Inside the wheel bays of a rail cart, the 12 mm girder walls need backing where the wheel bearings sit. This part lies flat against a wall and helps to hold a welded-in bearing seat ring that brings up to 52 kN upward, plus side thrust. From the axle's centre: the ring is 210 mm across and cut flat 44 mm below; a bearing housing passes in from below through a mouth 154 mm wide; cross walls stand 194 mm to either side; the girder's top plate is 243 mm above, and the wall's lower edge 75 mm below. The ring reaches 33 mm inward from the wall, and nothing may stand further in, because the wheel turns there. The bay is open to dust and grease. We need 240 a year.

The thin wall alone would hold the ring at one narrow band, and side thrust would rock it. A 20 mm S355 plate brings the grip to 32 mm and leaves 13 mm of the ring standing proud, enough for a fillet weld of leg 10.

The plate fills the bay: 388 mm wide between the cross walls and up to the top plate, so the load also leaves through its edges. It ends 70 mm below the axle. The fillet runs some 420 mm round the ring; with its 7 mm throat it would carry the 52 kN alone at 18 MPa.

Laser cutting gives the whole outline, with 0.5 mm of gap round the ring's arc and the 154 mm mouth open downward. The two upper corners are cut off by 12 mm to clear the welds that meet there.

The model, in build123d:

```python
"""Seat plate."""

from build123d import *

DECK_T = 12
DECK_Z = 450
THICK_PLATE = 15
HEAVY_PLATE = 20
UNDER_Z = DECK_Z - DECK_T
WEB_T = 12
WHEEL_BAY = 400
FLANGE_D = 360
AXLE_Z = FLANGE_D / 2
COVER_D = 210
SEAT_PLATE_W, SEAT_PLATE_LOW, SEAT_PLATE_HIGH = WHEEL_BAY - WEB_T, -70, UNDER_Z - THICK_PLATE - AXLE_Z
SEAT_RING_GAP = 0.5
SEAT_FOOT = 44
SEAT_MOUTH = 154


def ring_outline(gap=0):
    """A seat ring from outside: round like the bearing housing's cover, and cut off below."""
    with BuildSketch() as outline:
        Circle(COVER_D / 2 + gap)
        with Locations((0, -SEAT_FOOT)):
            Rectangle(COVER_D, COVER_D, align=(Align.CENTER, Align.MAX), mode=Mode.SUBTRACT)
    return outline.sketch


def seat_cutout():  # the wheels come in from below
    with BuildSketch() as cutout:
        add(ring_outline(SEAT_RING_GAP))
        Rectangle(SEAT_MOUTH, AXLE_Z, align=(Align.CENTER, Align.MAX))
    return cutout.sketch


with BuildPart() as seat:
    with BuildSketch() as outline:
        with Locations((0, SEAT_PLATE_LOW)):
            Rectangle(SEAT_PLATE_W, SEAT_PLATE_HIGH - SEAT_PLATE_LOW, align=(Align.CENTER, Align.MIN))
        chamfer(outline.vertices().group_by(Axis.Y)[-1], 12)
        add(seat_cutout(), mode=Mode.SUBTRACT)
    extrude(amount=HEAVY_PLATE)

result = seat.part
```
